- This is the floor of a mains-driven bench shaker. It carries motor, circuit board and housing, and stands on four feet.
- Datum: motor axis at x = y = 0, y to the back, top face z = 0. The bench is at z = -11.
- The housing stands on the top face, 168 mm wide, from y = -194 to 87; its front lip ends at y = -148. It has M4 threads at x = ±76, y = -112, -35 and 42. It is welded, so these may be 0.5 mm out.
- Motor bracket: M4 threads at (±60, ±36). The motor, 84 mm across, draws air from below.
- Shanks to receive: board posts 4.2 mm at (±51, -136) and (±51, -80); foot posts 7.1 mm at (±63, -140) and (±63, 66); earth stud 4 mm at (-25, 64).
- Load: 4.6 kg, plus 5 N sideways, turning 20 times a second.
- No finger may reach mains parts.
- 2,000 a year.

Everything here bolts or presses onto one plane, so the base is a flat plate, laser cut from 3 mm mild steel and zinc plated. No bend is needed.

The feet stand 206 mm apart front to back. If the whole 45 N stood midway, a plate 164 mm wide would sag 45 x 206³ / (48 x 206,000 x 369) = 0.1 mm, without any help from the housing.

The outline is 164 x 237 mm. It stays 2 mm inside the housing at the sides and back, and runs 4 mm under the front lip.

Sixteen slots of 36 x 3 mm lie under the motor and give about 1,700 mm² for air. At 3 mm wide they keep fingers out, and 5 mm of steel remains between neighbours.

The six housing holes are 5 mm, which gives an M4 screw 0.5 mm of play all round for the welded housing. The bracket holes are 4.5 mm. The other holes fit the shanks of pressed-in posts and the earth stud.

CAD program (CadQuery, mm):

```python
"""Base. Here z = 0 is its underside; its top face, the brief's z = 0, is at z = 3."""

import cadquery as cq

QUARTERS = [(-1, -1), (1, -1), (1, 1), (-1, 1)]
CLEAR = {3: 3.4, 4: 4.5}  # screw holes
STANDOFF_D = 4.2
STUD_D = 4
CASE_SCREW_X, CASE_SCREW_YS = 76, (-112, -35, 42)
VENT = (36, 3)
VENT_PITCH = 8
VENTS = 8
POWER_PCB_Y = -108
POWER_PCB_HOLES = [(51 * i, 28 * j) for i, j in QUARTERS]
BASE_W, BASE_Y, PLATE = 164, (-152, 85), 3
FOOT_STANDOFF = (7.1, 6)
FEET = [(x, y) for y in (-140, 66) for x in (-63, 63)]
CASE_HOLE = 5  # wide, for the welded housing
BASE_EARTH_AT = (-25, 64)
BRACKET_SCREWS = [(60 * i, 36 * j) for i, j in QUARTERS]

base = (
    cq.Workplane("XY")
    .box(BASE_W, BASE_Y[1] - BASE_Y[0], PLATE, centered=(True, True, False))
    .edges("|Z")
    .fillet(5)
    .translate((0, sum(BASE_Y) / 2, 0))
)

# air comes in under the motor
base = base.rarray(VENT_PITCH, VENT[0] + 8, VENTS, 2).slot2D(*VENT, angle=90).cutBlind(PLATE)

for places, d in (
    ([(s * CASE_SCREW_X, y) for s in (-1, 1) for y in CASE_SCREW_YS], CASE_HOLE),
    ([(x, POWER_PCB_Y + y) for x, y in POWER_PCB_HOLES], STANDOFF_D),
    ([BASE_EARTH_AT], STUD_D),
    (FEET, FOOT_STANDOFF[0]),
    (BRACKET_SCREWS, CLEAR[4]),
):
    base = base.pushPoints(places).circle(d / 2).cutBlind(PLATE)

result = base
```
